To find a wafer's centre and notch we spin it on a small vacuum chuck, at 360°/s and without end. The wafer is 300 mm across and weighs up to 0.15 kg. Only the middle of its back may be touched, and it must not be charged or scratched.

Heights are from the motor's face:

- The wafer's back lies at 58 mm.
- The motor's shaft is 8 mm across and ends at 34 mm. It has a flat, 0.5 mm deep, from 17 to 23 mm. Vacuum of −80 kPa comes up its 4 mm bore. The motor gives 0.3 N m, 0.4 N m at peak.
- The fixed housing round the shaft reaches 8 mm.
- The robot's fork lowers the wafer and passes down round the chuck. Its inner edges are 45 mm from the axis at both sides and 35 mm behind.

We build 20 a year, for a class 2 cleanroom.

The wafer rests directly on this piece, so it is turned from dissipative PEEK: softer than silicon, and it leads charge away.

The head is 56 mm across, which leaves the fork 35 − 28 = 7 mm at its closest. Below the head a cone narrows to a 30 mm neck, which ends 1 mm over the housing.

Vacuum passes from the shaft through a 3 mm bore to a groove across the face and a ring groove, both 0.5 mm deep. Outside the ring a flat land of 3 mm seals against the wafer. The grooves and bore cover about 370 mm², so they hold with 370 × 0.08 = 30 N; the wafer weighs 1.5 N.

The shaft's seat is 8.02 mm across and 25.5 mm long: a close fit that centres the chuck and lets little air past. An M4 set screw bears on the flat. At 8 mm long it ends 11.5 mm from the axis, inside the neck.

CAD program (OpenSCAD, mm):

```openscad
// Aligner chuck. Heights are from the floor; the motor's face lies at 942.

$fn = 96;

eps = 0.01;

NEMA_17_SHAFT = 8;
ALIGNER_TOP = 950;
CHUCK_Z = 1000;
CHUCK_D = 56;
CHUCK_SEAT = NEMA_17_SHAFT + 0.02;
CHUCK_DEEP = 25.5;
CHUCK_BORE = 3;
CHUCK_FLAT_Z = 20;  // over the motor's face
CHUCK_MOTOR_Z = ALIGNER_TOP - 8;
CHUCK_SET_SCREW_D = 4;

r = CHUCK_D / 2;
low = ALIGNER_TOP + 1;
seat_r = CHUCK_SEAT / 2;
seat_top = low + CHUCK_DEEP;
groove = 0.5;

module body() {
    rotate_extrude()
        polygon([
            [seat_r, low],
            [15, low],
            [15, CHUCK_Z - 14],
            [r, CHUCK_Z - 6],
            [r, CHUCK_Z],
            [CHUCK_BORE / 2, CHUCK_Z],
            [CHUCK_BORE / 2, seat_top],
            [seat_r, seat_top]
        ]);
}

module vacuum_grooves() {
    translate([0, 0, CHUCK_Z - groove]) {
        rotate_extrude()
            translate([r - 5, 0])
                square([2, groove + eps]);
        translate([-(r - 4), -0.75, 0])
            cube([2 * (r - 4), 1.5, groove + eps]);
    }
}

module set_screw_hole() {
    translate([0, 0, CHUCK_MOTOR_Z + CHUCK_FLAT_Z])
        rotate([0, 90, 0])
            cylinder(d = CHUCK_SET_SCREW_D, h = 15 + 1);
}

difference() {
    body();
    vacuum_grooves();
    set_screw_hole();
}
```
